- Left half of the outer cover of a boom that reaches forward from a wing. A motor unit at the boom's front tilts up by 100°.
- Datum: the tilt pivot, a cross-axis; the boom's middle plane.
- Inside: two side plates with outer faces 136 mm from the middle, bearing housings of 122 mm round the pivot, reaching 152 mm out, and a battery 300 mm high centred 200 mm below the pivot.
- Two formers, 12 mm thick, stand on the side plate, their rear faces 600 and 1,920 mm behind the pivot, each with three M5 threads in its edge at −45°, 0 and 45°. The angles are taken about a point in the middle plane, 138 mm below the pivot at the front former and 190 mm below it at the rear one.
- The motor cowl's rear edge swings on a radius of 140 mm. Its arms, 92 to 108 mm from the middle, sweep the space above the pivot.
- A 32 mm battery vent hose leaves straight down at the middle, 670 mm behind the pivot.
- The rear end lies on the wing, above and below its leading edge.
- Must come off for service. Weather, rotor wash. Two per aircraft, 100 a year.

The side plates carry the rotor, so this is only a cover. I press it in bakelite, 2.5 mm thick, and paint it. Splitting the boom down its middle plane gives a half shell that leaves the mould sideways, and also comes off sideways past the battery.

At the front it ends in a round cheek of 134 mm radius about the pivot. The cowl's edge turns on 140 mm, so the gap stays 6 mm through the whole tilt. Above the pivot a slot runs to 112 mm from the middle, 4 mm beyond the arms.

The rear is cut to the wing's surface and runs back over and under it, as far as the highest point of the section. Six 5.5 mm holes, drilled in a jig square to the skin, meet the formers' threads. Half of a 34 mm hole at the lower seam lets the vent hose out; the opposite shell has the other half. A shallow groove, 3 mm wide, crosses the skin 360 mm behind the pivot.

With the formers' screws alone, nothing would join the two halves: both seam edges would run free for nearly 3 m, 200 mm from the nearest screws. The rotor's wash, 3.5 kN on 7.3 m² or 480 Pa, would bend such an edge by about 9 mm (2.5 mm thick, 8 GPa), so the seams would gape and flutter. So bakelite straps, 50 mm wide and 2.5 mm thick, are pressed separately and bonded inside this half's upper and lower edges. They reach 25 mm under the opposite shell, which is screwed to them. The two edges then bend together, by about 3 mm over the 400 mm between the formers' screws on either side, and the seam stays shut.

The straps carry 39 M5 anchor nuts, bonded on from inside, at most 150 mm apart. The lower strap leaves a gap of 50 mm at the vent hose, so that the shell still comes off sideways past it. I ask the opposite shell's designer for an edge without straps, and for a 5.5 mm hole over each nut, 12.5 mm from the seam.

The part in CadQuery (millimetres):

```python
"""Left boom shell. x runs left from the boom's middle plane, y aft and z up; the tilt pivot lies at y = -3020, z = 2285."""

import math
import cadquery as cq

SKIN = 2.5
BOND = 0.1  # gap between the shell and the wing, and between the straps and the skins
RIDGE = math.tan(math.radians(1))  # draft at the seam of two half shells
BOOM = (
    (-3313, 216, 1934, 2366, 2150, 2, 2), (-3150, 238, 1900, 2396, 2150, 2.3, 2.3), (-2950, 251, 1878, 2414, 2150, 2.5, 2.6),
    (-2550, 260, 1860, 2420, 2150, 2.6, 2.8), (-2100, 254, 1860, 2395, 2140, 2.7, 2.9), (-1400, 242, 1870, 2330, 2110, 2.8, 2.9),
    (-700, 218, 1888, 2262, 2075, 2.8, 2.8), (-250, 175, 1925, 2212, 2065, 2.5, 2.5), (330, 0, 2060, 2060, 2060, 2, 2))
STATION = 300  # step between the hulls' sections, besides those that round their ends
FORMER = 12
WING_Z, CREST, CAMBER, BLUNT = 2050, 0.4, 0.62, 3  # the aerofoil
WING = ((0, -680, 960, 240), (975, -680, 960, 240), (2000, -620, 660, 210), (2800, -620, 660, 210), (6850, -430, 460, 120))
BOOM_X = 2470
PIVOT_Y = -3020
PIVOT_Z = 2285
CHEEK_R = 134
COWL_SKIRT = ((190, -200), (340, -450))
CHEEK_SEAM, SEAM = -2660, (3, 0.8)  # the seam behind the cheeks; its width and depth
ARM_X = 92
ARM = 16
SHELL_SCREWS = (-45, 0, 45)
BOOM_FORMER_YS = (-2420, -1100)
VENT_OUT = 20
VENT_HOSE = 32
BOOM_PACK = (-2330, 2085)
LAP_WALL, STRAP = 2 * SKIN + BOND, 50  # skin, bond line and strap together; the straps' width
BOOM_STRAPS = ((-2940, -115, 1), (-2680, -2375, -1), (-2325, -115, -1))  # from, to, upper or lower seam; the vent hose passes between the lower two


def polar(r, degrees, about=(0, 0)):
    return about[0] + r * math.cos(math.radians(degrees)), about[1] + r * math.sin(math.radians(degrees))


def between(a, b, t):
    return a + (b - a) * t


def steps(a, b, count):
    return [between(a, b, k / (count - 1)) for k in range(count)]


def interval(keys, key):
    """The index of the interval between the keys in which key lies."""
    return min(max(sum(k <= key for k in keys) - 1, 0), len(keys) - 2)


def lobes(sketch, circles):
    """The outline of a belt laid anticlockwise round circles (x, y, r); r is 0 at a corner and negative in a hollow."""
    normals = []
    for (x0, y0, r0), (x1, y1, r1) in zip(circles, circles[1:] + circles[:1]):
        normals.append(math.degrees(math.atan2(y1 - y0, x1 - x0) - math.acos((r0 - r1) / math.hypot(x1 - x0, y1 - y0))))
    sketch = sketch.moveTo(*polar(circles[0][2], normals[-1], circles[0][:2]))
    for k, (x, y, r) in enumerate(circles):
        a, b, (x1, y1, r1) = normals[k - 1], normals[k], circles[(k + 1) % len(circles)]
        if r:
            turn = (b - a) % 360 if r > 0 else -((a - b) % 360)
            sketch = sketch.threePointArc(polar(r, a + turn / 2, (x, y)), polar(r, a + turn, (x, y)))
        sketch = sketch.lineTo(*polar(r1, b, (x1, y1)))
    return sketch.close()


def block(x=(-9000, 9000), y=(-9000, 9000), z=(-500, 5000)):
    return cq.Solid.makeBox(x[1] - x[0], y[1] - y[0], z[1] - z[0], cq.Vector(x[0], y[0], z[0]))


def into(body, start, way, d, depth):
    """A hole square to a body's skin, where a ray from outside first meets it."""
    start, way = cq.Vector(*start), cq.Vector(*way).normalized()
    ray = cq.Edge.makeLine(start, start + way * 1500)
    at = min((v.Center() for v in ray.intersect(body).Vertices()), key=lambda p: (p - start).Length)
    normal = body.facesIntersectedByLine(start.toTuple(), way.toTuple())[0].normalAt(at).normalized()
    normal = normal * math.copysign(1, normal.dot(way))
    return cq.Solid.makeCylinder(d / 2, depth + 3, at - normal * 3, normal)


def fair(rows, keys):
    """A smooth curve through the rows that never overshoots them, as a function of keys."""
    rates = [[(v - u) / (k1 - k0) for u, v in zip(a, b)] for a, b, k0, k1 in zip(rows, rows[1:], keys, keys[1:])]
    slopes = [rates[0], *([2 * p * q / (p + q) if p * q > 0 else 0 for p, q in zip(a, b)] for a, b in zip(rates, rates[1:])), rates[-1]]

    def row(key):
        k = interval(keys, key)
        h = keys[k + 1] - keys[k]
        t = (key - keys[k]) / h
        return [(1 + 2 * t) * (1 - t) ** 2 * a + t * (1 - t) ** 2 * h * p + t * t * (3 - 2 * t) * b + t * t * (t - 1) * h * q
                for a, b, p, q in zip(rows[k], rows[k + 1], slopes[k], slopes[k + 1])]
    return row


def straight(rows, x):
    """The row at x on straight lines between the rows."""
    k = interval([r[0] for r in rows], x)
    return [between(a, b, (x - rows[k][0]) / (rows[k + 1][0] - rows[k][0])) for a, b in zip(rows[k], rows[k + 1])]


def hull(rows, wall=0.0, half=True):
    """A body along y, or its half on +x; with a wall, the room inside it."""
    start = rows[0][0]
    length = rows[-1][0] - start
    row = fair(rows, [math.asin(max(-1, min(1, (r[0] - start) / length))) for r in rows])

    def point(angle, turn):
        _, w, keel, crown, mid, above, below = row(angle)
        u, v = abs(math.sin(turn)), math.cos(turn)
        n, high = (above, crown - mid) if v > 0 else (below, mid - keel)
        size = (u ** n + abs(v) ** n) ** (-1 / n)
        return cq.Vector(w * u * size, start + length * math.sin(angle), mid + (high - RIDGE * w * u * size) * v * size)

    sections, tip, stations = [], 0.02, 24 + round(length / STATION)
    for k, angle in enumerate(steps(0, math.pi / 2 - tip, stations)):
        points = []
        for turn in steps(1e-3, math.pi - 1e-3, 15):
            p = point(angle, turn)
            inward = (point(angle + 1e-4, turn) - p).cross(point(angle, turn + 1e-4) - point(angle, turn - 1e-4)).normalized()
            points.append(p + inward * wall)
        if k in (0, stations - 1):
            y = sum(p.y for p in points) / len(points) if k else start
            points = [cq.Vector(p.x, y, p.z) for p in points]
        for end in (0, -1):
            points[end] = cq.Vector(-0.5 if wall > 0 and half else 0, points[end].y, points[end].z)
        ways = [cq.Vector(side, 0, -RIDGE) * (a - b).Length for side, a, b in ((1, *points[:2]), (-1, *points[-2:]))]
        curve = cq.Edge.makeSpline(points, tangents=ways, parameters=list(range(15)), scale=False)
        arcs = [curve.trim(i, i + 1) for i in range(14)]
        rest = [cq.Edge.makeLine(points[-1], points[0])] if half else [arc.mirror("YZ") for arc in arcs[::-1]]
        sections.append(cq.Wire.assembleEdges(arcs + rest))
    return cq.Solid.makeLoft(sections, True)


def aerofoil(lead, trail, up, down, blunt, wall=0.0):
    """Points (chordwise, height) from the trailing edge over the top, round the nose and back; with a wall, those of the room inside."""
    crest = between(lead, trail, CREST)
    sides = []
    for high in (up, down):
        side = [(crest - (crest - lead - wall) * math.cos(a), (high - wall) * math.sin(a)) for a in steps(0, math.pi / 2, 7)]
        sides.append(side + [(between(crest, trail, q), blunt + (high - blunt) * (1 - q ** 1.7) - wall) for q in steps(0, 1, 6)[1:]])
    return sides[0][::-1] + [(u, -v) for u, v in sides[1][1:]]


def wing_section(x):
    """The wing's outline at the boom, larger by the bond line; x is counted from the boom's middle plane."""
    _, lead, trail, thick = straight(WING, BOOM_X)
    points = [cq.Vector(x, y, WING_Z + z)
              for y, z in aerofoil(lead, trail + BOND, thick * CAMBER, thick * (1 - CAMBER), BLUNT, -BOND)]
    curve = cq.Edge.makeSpline(points, parameters=list(range(len(points))))
    arcs = [curve.trim(k, k + 2) for k in range(0, len(points) - 1, 2)]
    return cq.Wire.assembleEdges(arcs + [cq.Edge.makeLine(points[-1], points[0])])


BEYOND_SEAM = block(x=(-2000, 0))
BOOM_VENT_Y = BOOM_PACK[0] - VENT_OUT
BOOM_HULL = hull(BOOM)
STRAP_HULL = hull(BOOM, SKIN + BOND, False)


def boom_holes(y):
    """The screws that hold a boom shell to the former whose aft face lies at y."""
    centre = (0, straight(BOOM, y)[4])
    return [into(BOOM_HULL, (x, y - FORMER / 2, z), (centre[0] - x, 0, centre[1] - z), 5.5, SKIN + 1)
            for x, z in (polar(600, a, centre) for a in SHELL_SCREWS)]


def make_shell():
    cheek = lobes(
        cq.Workplane("YZ", origin=(-10, PIVOT_Y, PIVOT_Z)),
        [(0, 0, CHEEK_R), (COWL_SKIRT[0][0] - 120, COWL_SKIRT[0][1] - 160, -200), (*COWL_SKIRT[1], 0),
         (4000, -450, 0), (4000, 400, 0), (20, 400, 0), (-20, CHEEK_R + 41, -40)],
    ).extrude(410)
    wing = cq.Solid.makeLoft([wing_section(-300), wing_section(300)], True)
    crest = between(*straight(WING, BOOM_X)[1:3], CREST)
    arms = block((-10, ARM_X + ARM + 4), (-9000, PIVOT_Y + 72), (PIVOT_Z, 3000))
    seam = block(y=(CHEEK_SEAM, CHEEK_SEAM + SEAM[0])).cut(hull(BOOM, SEAM[1]))
    vent = cq.Solid.makeCylinder((VENT_HOSE + 2) / 2, 100, cq.Vector(0, BOOM_VENT_Y, 1800))

    body = BOOM_HULL.intersect(cheek.val()).cut(wing).cut(arms).cut(block(y=(crest, 9000))).cut(seam)
    holes = [hole for y in BOOM_FORMER_YS for hole in boom_holes(y)]
    return (
        cq.Workplane(obj=body)
        .cut(hull(BOOM, SKIN))
        .cut(BEYOND_SEAM.fuse(vent))
        .cut(cq.Compound.makeCompound(holes))
    )


def make_straps():
    """Straps that reach under the opposite shell, and the bond that holds them to this one, drawn into both to make them one solid."""
    strap_room = hull(BOOM, LAP_WALL, False)
    bond_hull, bond_room = hull(BOOM, SKIN / 2, False), hull(BOOM, 1.5 * SKIN, False)

    layers = []
    for start, end, way in BOOM_STRAPS:
        z = sorted((WING_Z, WING_Z + way * 900))
        layers.append(STRAP_HULL.intersect(block((-STRAP / 2, STRAP / 2), (start, end), z)).cut(strap_room))
        layers.append(bond_hull.intersect(block((1, STRAP / 2 - 1), (start + 1, end - 1), z)).cut(bond_room))
    return layers


def strap_holes():
    """The holes over the anchor nuts, at most 150 apart, where the opposite shell lies on the straps."""
    return [into(STRAP_HULL, (-STRAP / 4, y, WING_Z + way * 900), (0, 0, -way), 5.5, SKIN + 1)
            for start, end, way in BOOM_STRAPS for y in steps(start + 25, end - 25, math.ceil((end - start - 50) / 150) + 1)]


shell = make_shell().val().fuse(*make_straps()).clean()
result = cq.Workplane(obj=shell).cut(cq.Compound.makeCompound(strap_holes()))
```
